A live welding torch is held on a robot by a block that it never touches: two insulating bushes with 32 mm spigots, 6.5 mm long, and 46 mm rims enter from both ends, and the torch clamps them with 22 mm between the rims. Measured from the torch's axis, a flat strap 32 mm wide lies 33 mm to one side, with four M5 clearance holes spaced 16 mm across and 11 mm along the axis, centred between the rims; opposite it, an insulating M8 screw must reach the torch's shank to fix its angle. A knock on the torch's nozzle puts up to 12 N m on the block before the torch breaks away, spatter is constant, and 300 are needed a year.

The block is a ring with a foot, cut from 6061 flat bar. It is 22 mm thick to suit the bushes, with one 32 mm bore straight through so that both share an axis.

The round part is 52 mm across, which backs the whole of the 46 mm rims. It leaves a 10 mm wall round the bore, and that wall is the full thread length for the M8 screw at mid-thickness.

The foot runs out to a flat 33 mm from the axis, which seats on the strap. Its four M5 threads are 9 mm deep and end well short of the bore, so no screw can come near the live shank. At 12 N m, the 11 mm spacing puts about 12 / 0.011 / 2 = 545 N on each screw, which is little for an M5.

The part in CadQuery (millimetres):

```python
"""Mount block. Z runs along the torch's axis from the robot's wrist centre, so the block lies from 176 to 198; the strap is on its -Y side."""

import math
import cadquery as cq

PITCH = {5: 0.8}  # ISO 261 coarse threads
LEAD_IN = 0.5


def polar(r, angle, centre=(0, 0)):
    return centre[0] + r * math.cos(math.radians(angle)), centre[1] + r * math.sin(math.radians(angle))


def grid(us, vs):
    return [(u, v) for u in us for v in vs]


STRAP_Y = (-41, -33)
BLOCK_R, CORNER_R = 26, 3
CORNER_X, CORNER_Y = 12, STRAP_Y[1] + CORNER_R
BLOCK_Z = (176, 198)
BLOCK_BORE_D = 32
INDEX_Z = sum(BLOCK_Z) / 2
BLOCK_STRAP_HOLES = grid((-8, 8), (INDEX_Z - 5.5, INDEX_Z + 5.5))

# The flanks touch the corner arcs and the large arc at this angle
flank = math.degrees(
    math.atan2(-CORNER_Y, -CORNER_X) - math.acos((CORNER_R - BLOCK_R) / math.hypot(CORNER_X, CORNER_Y))
)
corner_mid = polar(CORNER_R, (flank - 90) / 2, (CORNER_X, CORNER_Y))
corner_end = polar(CORNER_R, flank, (CORNER_X, CORNER_Y))
round_end = polar(BLOCK_R, flank)

block = (
    cq.Workplane("XY", origin=(0, 0, BLOCK_Z[0]))
    .moveTo(CORNER_X, STRAP_Y[1])
    .threePointArc(corner_mid, corner_end)
    .lineTo(*round_end)
    .threePointArc((0, BLOCK_R), (-round_end[0], round_end[1]))
    .lineTo(-corner_end[0], corner_end[1])
    .threePointArc((-corner_mid[0], corner_mid[1]), (-CORNER_X, STRAP_Y[1]))
    .close()
    .extrude(BLOCK_Z[1] - BLOCK_Z[0])
)

# Bore with its lead-in
block = (
    block.copyWorkplane(cq.Workplane("XY", origin=(0, 0, BLOCK_Z[1])))
    .cskHole(BLOCK_BORE_D, BLOCK_BORE_D + 2 * LEAD_IN, 90)
)

# M5 strap holes, 9 deep, on core holes three pitches deeper
block = (
    block.copyWorkplane(cq.Workplane("XZ", origin=(0, STRAP_Y[1], 0)))
    .pushPoints(BLOCK_STRAP_HOLES)
    .cboreHole(5 - PITCH[5], 5, 9, 9 + 3 * PITCH[5])
)

# M8 screw hole, through into the bore
block = (
    block.copyWorkplane(cq.Workplane("ZX", origin=(0, BLOCK_R, INDEX_Z)))
    .hole(8, 11)
)

result = block
```
